- Job: carries torque from a clutch hub to the drive bush of a scroll compressor. 300,000 a year.
- Heights count from a plane 9 mm ahead of the hub.
- Hub, 9 to 23: M8 nut in front; 12 mm spline, module 0.5, 22 teeth less one, which is missing on the crank's side. A 12 × 18 mm shim behind it, 23 to 23.5, needs a shoulder.
- Needle bearing for a 16 mm shaft, 25 to 41, without an inner ring; 16 mm lip seal, 46 to 53.
- Ball bearing, 25 mm bore, 76 to 93, to be held both ways.
- Drive bush, 4.5 mm off centre, from 96 up: slot 11.2 × 15.4 mm with round ends, up to 112.5, then an 18 mm recess for a clip. The slot leans 30° clockwise from the crank's radius, seen from the bush. The bush slides 0.3 mm out and 0.1 in, and is loaded at height 110.
- Nothing above 116.3.
- 9 N m at work, 33 N m when the clutch slips; 8,000 rpm.

Needles and seal run directly on the shaft, so it needs a hard skin over a tough core: 16MnCr5, forged, turned, case-hardened and ground, with the thread kept soft. The pin is milled and the spline hobbed, with a 9.7 mm neck behind it as run-out. At 33 N m that neck sees 16 × 33,000 / (π × 9.7³) = 184 MPa in shear.

A 35 mm collar stops the ball bearing on one side and a circlip on the other; its seat is 0.01 mm oversize. A cone leads from 16 up to 24 mm, just short of the seat.

The pin is 15 mm round with flats 11 mm apart, which leaves the bush its 0.4 mm of slide. Force on the flats at slip is 33 / 0.0045 / cos 30° = 8.5 kN, 14 mm from the root. With a section modulus of 247 mm³ that is about 480 MPa, against 130 MPa at 9 N m. The slip case is rare, but must be tested. A 10 mm stud above takes the clip.

The part in CadQuery (millimetres):

```python
"""Crankshaft."""

import math

import cadquery as cq

SHAFT_FIT = 0.01
MAIN, MAIN_Z = (25, 62, 17), 76  # bearing 6305: bore, outside, width
NOSE_BEARING_Z = 25
SEAL = (16, 30, 7)
SHAFT_CLIP = (23.9, 30, 1.2, MAIN_Z - 1.2)
BUSH_CLIP = (9.6, 13.5, 1, 112.7)
ORBIT = 4.5
SPLINE_Z = (12.5, 18)
SHIM_Z = 23
SHIM_T = 0.5
COLLAR_D = 35
COLLAR_Z = 96
END_Z = 115.6
MODULE = 0.5
TEETH = 22
SPLINE_D = 12
NECK_D = 9.7
CRANK_D, CRANK_FLATS, STUD_Z, STUD_D = 15, 11, 112.5, 10
SLIDE_ANGLE = -30


def sleeve(bore, outside, z0, z1, x=0):
    return cq.Workplane("XY", origin=(x, 0, z0)).circle(outside / 2).circle(bore / 2).extrude(z1 - z0)


def circlip_groove(clip, seat, x=0):
    groove, _, thick, z = clip
    return sleeve(groove, 2 * seat - groove, z - 0.1, z + thick, x)


def spline_teeth():
    """Hobbed 20 degree spline, less one tooth, so that the hub and its weight go on one way only: radius and half thickness at root, pitch circle and tip, with straight flanks between"""
    rows = [(SPLINE_D / 2 - 2.25 * MODULE, 0.43), (SPLINE_D / 2 - MODULE, 0.39), (SPLINE_D / 2, 0.18)]
    tooth = [(r, side * w) for side in (-1, 1) for r, w in rows[::-side]]
    points = []
    for k in range(1, TEETH):
        a = 2 * math.pi * k / TEETH
        points += [(x * math.cos(a) - y * math.sin(a), x * math.sin(a) + y * math.cos(a)) for x, y in tooth]
    return points


def flatted(d, flats, height):
    y = flats / 2
    x = math.sqrt((d / 2) ** 2 - y**2)
    return (
        cq.Workplane("XY")
        .moveTo(-x, -y)
        .lineTo(x, -y)
        .threePointArc((d / 2, 0), (x, y))
        .lineTo(-x, y)
        .threePointArc((-d / 2, 0), (-x, -y))
        .close()
        .extrude(height)
        .edges("|Z")
        .fillet(1)
        .rotate((0, 0, 0), (0, 0, 1), SLIDE_ANGLE)
    )


def shaft_profile():
    """Radii and heights from the threaded end up to the collar."""
    seal, main = SEAL[0] / 2, (MAIN[0] + SHAFT_FIT) / 2
    return [(3.2, 0), (4, 0.8), (4, SPLINE_Z[0] - 1), (SPLINE_D / 2 - 1, SPLINE_Z[0] - 1), (SPLINE_D / 2, SPLINE_Z[0]), (SPLINE_D / 2, SHIM_Z + SHIM_T),
            (seal - 0.6, SHIM_Z + SHIM_T), (seal, NOSE_BEARING_Z), (seal, 58), (main - 0.5, MAIN_Z - 5),
            (main, MAIN_Z - 4), (main, MAIN_Z + MAIN[2]), (COLLAR_D / 2, MAIN_Z + MAIN[2]), (COLLAR_D / 2, COLLAR_Z)]


shaft = (
    cq.Workplane("XZ")
    .polyline([(0, 0), *shaft_profile(), (0, COLLAR_Z)])
    .close()
    .revolve(360, (0, 0, 0), (0, 1, 0))
    .cut(circlip_groove(SHAFT_CLIP, MAIN[0]))
    .cut(sleeve(NECK_D, SPLINE_D + 1, SPLINE_Z[1], SHIM_Z))  # run-out for the hob
)
spline_gaps = (
    cq.Workplane("XY", origin=(0, 0, SPLINE_Z[0] - 1))
    .rect(16, 16)
    .polyline(spline_teeth())
    .close()
    .extrude(SPLINE_Z[1] - SPLINE_Z[0] + 1)
)
pin = flatted(CRANK_D, CRANK_FLATS, STUD_Z - COLLAR_Z).translate((ORBIT, 0, COLLAR_Z))
stud = cq.Workplane("XY", origin=(ORBIT, 0, STUD_Z)).circle(STUD_D / 2).extrude(END_Z - STUD_Z)

result = (
    shaft.cut(spline_gaps)
    .union(pin)
    .union(stud)
    .cut(circlip_groove(BUSH_CLIP, STUD_D, ORBIT))
)
```
